- Shuts in a ring-shaped circuit board behind a motor's coils, so that no live joint faces the earthed metal end shield.
- Datum: motor axis; z = 0 on top of the carrier's wall, rearward positive.
- Carrier: wall 114.7 mm outside and 112.5 mm inside at its top; its floor lies at z = -3.1 and has a bore of 81.2 mm.
- Board: bore 83 mm, top at z = -1.5; soldered wire ends stand 1 mm above it.
- Power header: 16 x 9.4 mm, centred at x = 17.5, y = 45.2, standing through to z = 8.1.
- Rotor: 79.6 mm across, passes through the middle at assembly.
- Shield: nearest metal at z = 2.2; the stack may stand 0.5 mm taller.
- Class F; the finished stator is varnished. 20,000 a year.

This is an insulating lid with little height to spare. Its plate is 1.2 mm thick, which leaves 1.0 mm to the shield and 0.5 mm on the tallest stack. Glass-filled flame-retardant PBT is moulded to that thickness with the lip in one shot.

The plate lies on the carrier's wall. At the inner edge a lip goes down 3.1 mm through the board's bore to the carrier's floor. It closes the gap there and centres the cover with 0.1 mm a side. The bore is 81 mm, so the 79.6 mm rotor passes.

A window of 16.4 x 9.8 mm fits round the header with 0.2 mm a side and stops the cover turning. Its rounded corners leave webs of at least 1.1 mm to the ring's edges. The mould parts at the plate's underside, with slight draft on lip and rim. Varnish fixes the cover, so it needs no clips.

The model, in build123d:

```python
"""Board cover. Lies on the carrier's wall, with its lip in the board's bore; the header stands through its window and clocks it."""

from build123d import *

CARRIER = (81.2, 114.8, 1.2)  # bore, outside, floor
CARRIER_WALL = (1.2, 3.1)  # thickness, and height over the floor
BOARD = (83, 112, 1.6)  # bore, outside, thickness
BOARD_COVER_T = 1.2
HEADER_AT = (17.5, 45.2)  # x, y of its middle
HEADER = (16, 9.4, 9.6)  # width, depth and height over the board


def half_section(*corners):
    """A section to revolve about z, through corners (r, z) or (r, z, fillet)."""
    with BuildSketch(Plane.XZ) as section:
        Polygon(*[c[:2] for c in corners], align=None)
        for r, z, radius in (c for c in corners if len(c) == 3):
            fillet(section.vertices().sort_by_distance((r, z, 0))[0], radius)
    return section.sketch


bore, outside, lip = CARRIER[0] / 2 - 0.1, CARRIER[1] / 2 - 0.06, BOARD[0] / 2 - 0.1
with BuildPart() as cover:
    revolve(half_section((bore + 0.04, -CARRIER_WALL[1]), (lip - 0.04, -CARRIER_WALL[1]), (lip, 0), (outside, 0), (outside - 0.03, BOARD_COVER_T), (bore - 0.01, BOARD_COVER_T)), Axis.Z)
    with BuildSketch():
        with Locations(HEADER_AT):
            RectangleRounded(HEADER[0] + 0.4, HEADER[1] + 0.4, 1.4)
    extrude(amount=BOARD_COVER_T, mode=Mode.SUBTRACT)

result = cover.part
```
